- Front skin of the upright post between the two doors of a kitchen freezer. The door seals close on it.
- Each seal holds a magnet strip 10 mm wide, centred 32 mm either side of the post's centreline. The strips must pull onto this skin.
- Above and below it meets the cabinet's front sheets, both 0.8 mm thick, with edges 1,234 mm apart. The joints lie under the seals and must be flush.
- Plastic profiles line the openings. Their visible noses start 42 mm either side of the centreline, and their lips reach 8 mm further in behind the skin.
- Foam fills the post behind it, and a heater wire touches its back.
- Wet hands, food acids and daily wiping.
- 3,000 a year.

The magnets decide the material. 304 stainless would resist the kitchen but barely attract them, so this is 430 stainless, which is magnetic and still wipes clean.

It is a flat strip, 84 x 1,234 mm. That fills the space between the profile noses and leaves 5 mm of steel outside each magnet strip. Its long edges lie on the profiles' lips, so it needs no folds, and the foam behind supports it.

At 0.8 mm it matches the sheets above and below, so the end seams can be butt-welded and ground flush for the seals. A folded edge would run steel back towards the cold side. Laser cutting gives the straight ends that the butt seams need, with no tool to pay for.

The part in OpenSCAD (millimetres):

```openscad
// Mullion face.

$fn = 96;

SKIN = 0.8;
WALL = 58;
FRAME = 50;
NOSE = WALL - FRAME; // breaker between the steel frame and the opening
DOOR_Z = 499;
DOOR_H = 1334;
DOOR_TOP = DOOR_Z + DOOR_H;
FLOOR_Z = DOOR_Z + WALL;
LINTEL_Z = DOOR_TOP - WALL;
MULLION = 100;
OPEN_H = LINTEL_Z - FLOOR_Z;

module face() {
    translate([0, 0, -SKIN])
        linear_extrude(height = SKIN)
            square([MULLION - 2 * NOSE, OPEN_H + 2 * NOSE], center = true);
}

face();
```
